- Roof of a gas cabinet that holds hydrogen lines. It closes the top and carries the exhaust and four bought units.
- Datum: the cabinet's centre, x toward the furnace, y to the rear.
- Frame: 1000 × 700 mm outside, of stainless tube; 50 mm corner posts with a 3 mm wall, open at the top, and 40 mm rails, level on top.
- Lifting eyes, 44 mm in x and 12 mm in y, rise from the posts at (−475, −325) and (475, 325). They are fitted after the roof.
- Exhaust collar, 150 mm outside with a 2 mm wall, stands at (250, 190) and draws 300 m³/h.
- Panel cut-outs: hydrogen detector 50 × 50 at (80, 50); pressure switch 50 × 50 at (80, −70); air manifold 44 × 16 at (100, 252); water manifold 90 × 30 at (390, 275).
- The inside is 30 Pa below the room.
- 12 a year.

The load is slight: 30 Pa on 0.98 × 0.68 m² is 20 N. What counts is a tight joint with the frame and room for everything that passes through.

I use a flat sheet of stainless steel 304, cut by laser with all its openings and welded to the stainless frame. It is 2 mm thick, like the collar's wall, so the weld between them heats both alike.

At 980 × 680 mm its edge lies 10 mm inside the frame's outline. That leaves a ledge for the weld along the rails, while the sheet still rests on 30 mm of each rail.

A square of 38.5 mm is cut out of each corner, so that the edge lies midway on the posts' inner walls. There the weld has a ledge of 1.5 mm and runs round unbroken, and the lifting eyes rise 1.5 mm clear of the sheet.

With full corners, notched only for the eyes, the roof would not be tight. The posts' outer walls begin 7 mm beyond the sheet's edge, so the weld would break off there. While the exhaust runs, room air would be drawn in through the open posts and under the sheet; when it stops, hydrogen could creep out to the room the same way.

The exhaust hole is 142 mm, smaller than the collar's bore of 146 mm, so the collar's whole rim stands on metal. Air passes it at 0.083 m³/s / 0.0158 m² = 5.3 m/s.

The model, in FreeCAD:

```python
"""Gas roof."""

import FreeCAD as App
import Part
from FreeCAD import Vector


def span(start, size):
    return tuple(sorted((start, start + size)))


def spread(count, pitch, middle=0):
    return [middle + (k - (count - 1) / 2) * pitch for k in range(count)]


TUBE_Y = 295
HEIGHT = 2240
POST = 50
POST_WALL = 3
SHEET = 2
FURNACE_L = 2135
FURNACE_D = 700
NOZZLE_X = -2200
GAS_L = 1000
GAS_X = span(-FURNACE_L, -GAS_L)
GAS_MID = sum(GAS_X) / 2
COLLAR_D, COLLAR_AT = 150, (GAS_X[1] - 250, 540)
GAS_POSTS = [(u, v) for u in spread(2, GAS_L - POST) for v in spread(2, FURNACE_D - POST)]
STICKS = Vector(-2900, 265, 35)
GAS_PANEL_X = (-150, 380)
JACKET_PORT_Z = 75
WATER_CUT = (90, 30)
WATER_PORTS = spread(2, 60)
WATER_INLET = Vector(NOZZLE_X - JACKET_PORT_Z - WATER_PORTS[0], 625, HEIGHT + SHEET)  # its hoses hang straight down, through slots in the shelves below
DETECTOR_CUT, DETECTOR_AT, EXHAUST_SWITCH_AT = (50, 50), (GAS_X[1] - 420, 400), (GAS_X[1] - 420, 280)
TRAY_WAY = (STICKS.x + GAS_PANEL_X[1] - 15, STICKS.y)
AIR_INLET = Vector(TRAY_WAY[0], TUBE_Y + TRAY_WAY[1] + 42, HEIGHT + SHEET)
MANIFOLD_CUT = (44, 16)


def slab(w, h, z, spots=((0, 0),)):
    """Rectangles about the spots, over the range z."""
    return [Part.makeBox(w, h, abs(z[1] - z[0]), Vector(u - w / 2, v - h / 2, min(z))) for u, v in spots]


def disc(d, z, spots=((0, 0),)):
    """Circles about the spots, over the range z."""
    return [Part.makeCylinder(d / 2, abs(z[1] - z[0]), Vector(u, v, min(z))) for u, v in spots]


def make_gas_roof():
    part = slab(GAS_L - 20, FURNACE_D - 20, (0, SHEET))[0]
    cuts = slab(POST - POST_WALL, POST - POST_WALL, (0, SHEET), GAS_POSTS)  # the edge lies midway on the posts' inner walls
    cuts += disc(COLLAR_D - 8, (0, SHEET), [(COLLAR_AT[0] - GAS_MID, COLLAR_AT[1] - FURNACE_D / 2)])
    cuts += slab(*DETECTOR_CUT, (0, SHEET), [(x - GAS_MID, y - FURNACE_D / 2) for x, y in (DETECTOR_AT, EXHAUST_SWITCH_AT)])
    cuts += slab(*MANIFOLD_CUT, (0, SHEET), [(AIR_INLET.x - GAS_MID, AIR_INLET.y - FURNACE_D / 2)])
    cuts += slab(*WATER_CUT, (0, SHEET), [(WATER_INLET.x - GAS_MID, WATER_INLET.y - FURNACE_D / 2)])
    for tool in cuts:
        part = part.cut(tool)
    return part.removeSplitter()


result = make_gas_roof()
Part.show(result)
```
